Two identical jaws face each other in a sprue gripper; design one. Origin: the pivot axis. z runs to the tip, x away from the other jaw.

- **Pivot:** a 4.96 mm pin in a 12.7 mm slot, whose floor lies 22 mm below and whose cheeks end 12.5 mm above. The other pivot is 18.4 mm away. The jaw swings from 15° open until the tips meet.
- **Drive:** a roller, 10 mm across and 7 mm wide, on a 4 x 12 mm axle at x = 0.7, z = −16. A wedge, 12 mm across with flanks at 17.5° to its axis, rises between the tails until its nose is 2.9 mm below the pivots. It pushes the roller outward with up to 210 N, or 300 N when this jaw meets the work first.
- **Opening spring:** 7.6 mm across. Its end sits at x = −4, z = 6.7, tilted 15° to x when open, and must stay put.
- **Work:** warm plastic sprues up to 10 mm thick, up to 10 mm off the middle, pulled with 40 N and not to slip sideways. Grip reaches 140 N at z = 30.

Limits: 25 g, 30 mm wide, tips at least 20 mm apart when open. 1,600 a year.

At 25 g steel is out, so the jaw is milled from 7075-T6 and hard anodised to protect the teeth. It weighs about 7.6 cm³ x 2.81 = 21 g.

The hub is 12.4 mm wide for the slot, while the blade spreads to 25.4 mm to catch sprues off the middle. Two 2.2 mm ribs with a pocket between them back the 3.5 mm blade. With the face 9 mm inside the pivot and the tip at z = 43, the tips open 22.6 mm.

The teeth are V grooves 0.7 mm deep at 45°. On two like jaws they cross, so the sprue is held along and across.

The tail is a fork, 7.3 mm wide, for the roller. Its axle is bonded into 4.03 mm holes, which spares the thin eyes any press-fit stress. These holes must be plugged while the jaw is anodised: the hard coat would leave them 4.005 mm, too tight for an m6 axle of 4.004 to 4.012 mm. Below z = 3 the face falls back to clear the wedge.

The 9 mm spring seat leaves room for bowing. An M5 hole from the back takes a dog-point screw that holds the end coil.

The model, in CadQuery:

```python
"""Jaw."""

import math
import cadquery as cq

SHANK_LENGTH = 40
EDGE_BREAK = 0.2
PIVOT_X, PIVOT_HEIGHT = 9.2, 31
OPEN_ANGLE = 15
JAW_WIDTH = 12.4
FACE_X, TAIL_X = -9, 9.1
TAIL_Z, TIP_Z = -20, 43
TIP_RADIUS = 1.3
BACK_ANGLE, KNEE_Z, KNEE_RADIUS = 20, 1.3, 25
BLADE_WIDTH, BLADE_THICKNESS, BLADE_Z = 25.4, 3.5, 16.5
POCKET_WIDTH, POCKET_X, POCKET_Z = 8, -5, 18.4
TOOTH_PITCH, TOOTH_DEPTH, TOOTH_ANGLE = 1.6, 0.7, 45  # flanks at 90 degrees
FIRST_GROOVE_Z, GROOVES = 4.2, 23
SCREW_Z = 6.2
BEARING_D = 5.02  # runs on the pivot pin; the hard coat takes 0.025 of it
THROAT_Z = 3  # below this the face falls back to clear the wedge
ROLLER_X, ROLLER_Z = 0.7, -16
FORK_WIDTH, FORK_FLOOR_X, FORK_END_Z = 7.3, 6.2, -11
AXLE_HOLE_D, HOLE_CHAMFER = 4.03, 0.3  # the axle is bonded in, which leaves the thin eyes free of hoop stress
SEAT_D = 9  # leaves the spring room to bow as the jaws close
SPRING_Z = 78.5
SPRING_FITTED = 14.2
SCREW_D = 5
PIVOT_Z = SHANK_LENGTH + PIVOT_HEIGHT
BLADE_BACK_X = FACE_X + BLADE_THICKNESS
TIP_BACK_X = TAIL_X - (TIP_Z - KNEE_Z) * math.tan(math.radians(BACK_ANGLE))
HEEL_RADIUS = ROLLER_Z - TAIL_Z
GROOVE_STEP = TOOTH_PITCH / math.cos(math.radians(TOOTH_ANGLE))
SEAT = cq.Plane(
    cq.Location((0, 0, 0), (0, -OPEN_ANGLE, 0))
    * cq.Location((SPRING_FITTED / 2 - PIVOT_X, 0, SPRING_Z - PIVOT_Z), (0, -90, 0))
)


def heel_point(turn):
    """The point of the heel's arc at an angle about the roller."""
    return (ROLLER_X + HEEL_RADIUS * math.cos(turn), ROLLER_Z + HEEL_RADIUS * math.sin(turn))


def jaw_outline():
    """The jaw seen along its pivot."""
    heel_turn = math.atan2(THROAT_Z - ROLLER_Z, FACE_X - ROLLER_X) + math.acos(
        HEEL_RADIUS / math.hypot(THROAT_Z - ROLLER_Z, FACE_X - ROLLER_X)
    )
    return (
        cq.Workplane("XZ")
        .moveTo(ROLLER_X, TAIL_Z)
        .lineTo(TAIL_X, TAIL_Z)
        .lineTo(TAIL_X, KNEE_Z)
        .lineTo(TIP_BACK_X, TIP_Z)
        .lineTo(FACE_X, TIP_Z)
        .lineTo(FACE_X, THROAT_Z)
        .lineTo(*heel_point(heel_turn))
        .threePointArc(heel_point((heel_turn + 1.5 * math.pi) / 2), (ROLLER_X, TAIL_Z))
        .close()
    )


jaw = (
    jaw_outline()
    .extrude(BLADE_WIDTH / 2, both=True)
    .edges(cq.selectors.NearestToPointSelector((TAIL_X, 0, KNEE_Z)))
    .fillet(KNEE_RADIUS)
    .edges("|Y and >Z")
    .fillet(TIP_RADIUS)
)

# both sides are let down to the hub's width, which leaves the blade standing
for offset in (JAW_WIDTH / 2, -BLADE_WIDTH / 2):
    jaw = jaw.cut(
        cq.Workplane("XZ")
        .workplane(offset=offset)
        .rect(4 * TAIL_X, 4 * TIP_Z)
        .moveTo(BLADE_BACK_X - BLADE_THICKNESS, BLADE_Z + TIP_Z / 2)
        .rect(2 * BLADE_THICKNESS, TIP_Z)
        .extrude((BLADE_WIDTH - JAW_WIDTH) / 2)
    )

# rounded edges along the back, from the ribs to the tail
jaw = (
    jaw.faces("|Y")
    .edges(cq.selectors.BoxSelector((TAIL_X - 1, -JAW_WIDTH, TAIL_Z), (TAIL_X + 1, JAW_WIDTH, TIP_Z)))
    .fillet(EDGE_BREAK)
)

# pocket between the two ribs
jaw = jaw.cut(
    cq.Workplane("YZ")
    .workplane(offset=POCKET_X)
    .center(0, (TIP_Z + POCKET_Z) / 2)
    .slot2D(TIP_Z - POCKET_Z + POCKET_WIDTH, POCKET_WIDTH, 90)
    .extrude(TAIL_X - POCKET_X)
)

# slanted teeth: those of two like jaws cross each other
along = (0, math.cos(math.radians(TOOTH_ANGLE)), math.sin(math.radians(TOOTH_ANGLE)))
groove = (
    cq.Workplane(cq.Plane(origin=(FACE_X, 0, FIRST_GROOVE_Z), xDir=(1, 0, 0), normal=along))
    .polygon(4, 2 * TOOTH_DEPTH)
    .extrude(BLADE_WIDTH, both=True)
)
for k in range(GROOVES):
    jaw = jaw.cut(groove.translate((0, 0, k * GROOVE_STEP)))

# fork for the roller
jaw = jaw.cut(
    cq.Workplane("YZ")
    .workplane(offset=FORK_FLOOR_X)
    .center(0, (TAIL_Z + FORK_END_Z) / 2)
    .slot2D(FORK_END_Z - TAIL_Z + FORK_WIDTH, FORK_WIDTH, 90)
    .extrude(FACE_X - FORK_FLOOR_X)
)

# spring seat, square to the spring when the jaw is open
jaw = jaw.cut(cq.Workplane(SEAT).circle(SEAT_D / 2).extrude(SPRING_FITTED / 2))

# M5 for the spring retaining screw
jaw = jaw.cut(cq.Workplane("YZ").center(0, SCREW_Z).circle(SCREW_D / 2).extrude(2 * TAIL_X, both=True))

# pivot and axle holes
for d, x, z in ((BEARING_D, 0, 0), (AXLE_HOLE_D, ROLLER_X, ROLLER_Z)):
    for plane, y in (("ZX", JAW_WIDTH / 2), ("XZ", -JAW_WIDTH / 2)):
        jaw = jaw.copyWorkplane(cq.Workplane(plane, origin=(x, y, z))).cskHole(d, d + 2 * HOLE_CHAMFER, 90)

result = jaw
```
